A tracked firefighting robot has a flat aluminium plate inside the loop of each track, level with the track's outer edge, full of flush screw heads and with an open spanner window. This part covers the left plate and shields the gap below it, between two sprung bogies, from debris.

Take the drive axis as datum, x rearward and z up, in mm. The plate has a nose of radius 79 about that axis and a tail of radius 72 about the idler's axis at (1123, -70). Its edges run level at z = ±79 to knees at x = 880 above and 930 below, rounded at 200, and then straight to the tail. Its M3 threads lie at (-35, ±33), (230, ±52), (490, -52), (590, 52), (835, ±52), (1160, -45) and (1155, -105). The bogies' inner wheels turn at x = 430 and 652, z = -150. The ground is at z = -210, and the hull can sink by 45; keep 40 free then. It meets heat, water and knocks, and comes off for track tensioning. 25 a year.

A flat sheet is enough, since everything under it is flush. It is 3 mm aluminium 5052, cut by laser and powder coated: light to lift off, and it doesn't rust where stones chip the paint.

The edge follows the plate's outline 14 mm inside it, so a knock from the front or from above meets the track first, then the thicker plate's rim. Between the bogies the sheet drops in a belly to z = -118, from x = 397 to 703. That is 92 mm above the ground, and 47 mm with the suspension fully pressed in.

Ten M3 screws hold it. Their countersinks are about 1.7 mm deep, which leaves over 1 mm of straight hole below, and no head stands out to catch. Undoing them frees the spanner window.

The same laser run cuts a 40 mm hole at each axis, curved slots near them, and a pattern of slots, arrows and a row of dots from 5 to 15 mm.

The model, in build123d:

```python
"""Side cover left."""

import math
from functools import cache
from build123d import *

SPROCKET = (-565, 210)
IDLER = (558, 140)
COVER_T = 3
PLATE_NOSE_R = 79
PLATE_TAIL_R = 72
PLATE_KNEE_X = (315, 365)
COVER_INSET = 14
MOTIF_X, BELLY_Z, DOT_Z, DOT_PITCH, DOT_D = -27, 92, 119, 40, (5, 7, 10, 15, 10, 7, 5)
ARC_SLOT_R, ARC_SLOT_W = 87, 12
COVER_SCREWS = [(-600, 243), (-600, 177), (-335, 262), (-335, 158), (-75, 158), (25, 262), (270, 158), (270, 262), (595, 165), (590, 105)]
SLIDE_ANGLE = 16
CLEAR = {3: 3.4, 4: 4.5, 5: 5.5, 6: 6.6, 8: 9, 12: 13.5}


def wrap(circles):
    """Ends and outward angle of each straight of a band round circles (x, y, r), listed clockwise."""
    runs = []
    for (x0, y0, r0), (x1, y1, r1) in zip(circles, circles[1:] + circles[:1]):
        angle = math.atan2(y1 - y0, x1 - x0) + math.acos((r0 - r1) / math.hypot(x1 - x0, y1 - y0))
        c, s = math.cos(angle), math.sin(angle)
        runs.append(((x0 + r0 * c, y0 + r0 * s), (x1 + r1 * c, y1 + r1 * s), angle))
    return runs


def at(origin, z_dir=(0, 0, 1), x_dir=None):
    return Location(Plane(origin, x_dir=x_dir, z_dir=z_dir))


def side_outline(inset):
    """Outline of the side plate, or of the cover that lies inset on it."""
    nose, tail = PLATE_NOSE_R - inset, PLATE_TAIL_R - inset
    top, bottom = SPROCKET[1] + nose, SPROCKET[1] - nose
    upper, lower = (PLATE_KNEE_X[0], top), (PLATE_KNEE_X[1], bottom)
    (_, onto, _), (off, _, _) = wrap([(*upper, 0), (*IDLER, tail)])[0], wrap([(*lower, 0), (*IDLER, tail)])[1]
    with BuildSketch() as sketch:
        with BuildLine():
            FilletPolyline((SPROCKET[0], top), upper, onto, radius=200)
            ThreePointArc(onto, (IDLER[0] + tail, IDLER[1]), off)
            FilletPolyline(off, lower, (SPROCKET[0], bottom), radius=200)
            ThreePointArc((SPROCKET[0], bottom), (SPROCKET[0] - nose, SPROCKET[1]), (SPROCKET[0], top))
        make_face()
        for centre, start in ((SPROCKET, -30), (IDLER, 180 - SLIDE_ANGLE - 28)):
            SlotArc(Edge.make_circle(ARC_SLOT_R, Plane(centre), start, start + 60), ARC_SLOT_W, mode=Mode.SUBTRACT)
    return sketch.sketch


@cache
def make_side_cover(side):
    """Hides the plate's screws and shields the bogies with its belly.

    x and z are the robot's: the drive axis lies at SPROCKET, (-565, 210), and the ground at z = 0. The sheet's back lies on the plate at y = 0.
    """
    hem = SPROCKET[1] - PLATE_NOSE_R + COVER_INSET
    with BuildPart() as part:
        with BuildSketch(Plane.XZ):
            add(side_outline(COVER_INSET))
            Polygon((-300, hem), (-168, BELLY_Z), (138, BELLY_Z), (212, hem), align=None)
            with Locations(SPROCKET, IDLER):
                Circle(20, mode=Mode.SUBTRACT)
            with Locations((MOTIF_X, 237)), GridLocations(488, 0, 2, 1):
                SlotOverall(60, 22, mode=Mode.SUBTRACT)
            for end in (-1, 1):
                with Locations((MOTIF_X + end * 361, 206)), GridLocations(22, 0, 3, 1):
                    SlotOverall(60, 7, rotation=90 - end * 34, mode=Mode.SUBTRACT)
            with Locations((MOTIF_X - 18, 207)), GridLocations(40, 0, 3, 1):
                Polygon((0, 0), (32, -32), (44, -32), (12, 0), (44, 32), (32, 32), align=None, mode=Mode.SUBTRACT)
            for k, d in enumerate(DOT_D):
                with Locations((MOTIF_X + (k - 3) * DOT_PITCH, DOT_Z)):
                    Circle(d / 2, mode=Mode.SUBTRACT)
        extrude(amount=COVER_T, dir=(0, side, 0))
        with Locations(*[at((x, side * COVER_T, z), (0, side, 0)) for x, z in COVER_SCREWS]):
            CounterSinkHole(CLEAR[3] / 2, 2.24 * 3 / 2, COVER_T, 90)
    return part.part


result = make_side_cover(-1)
```
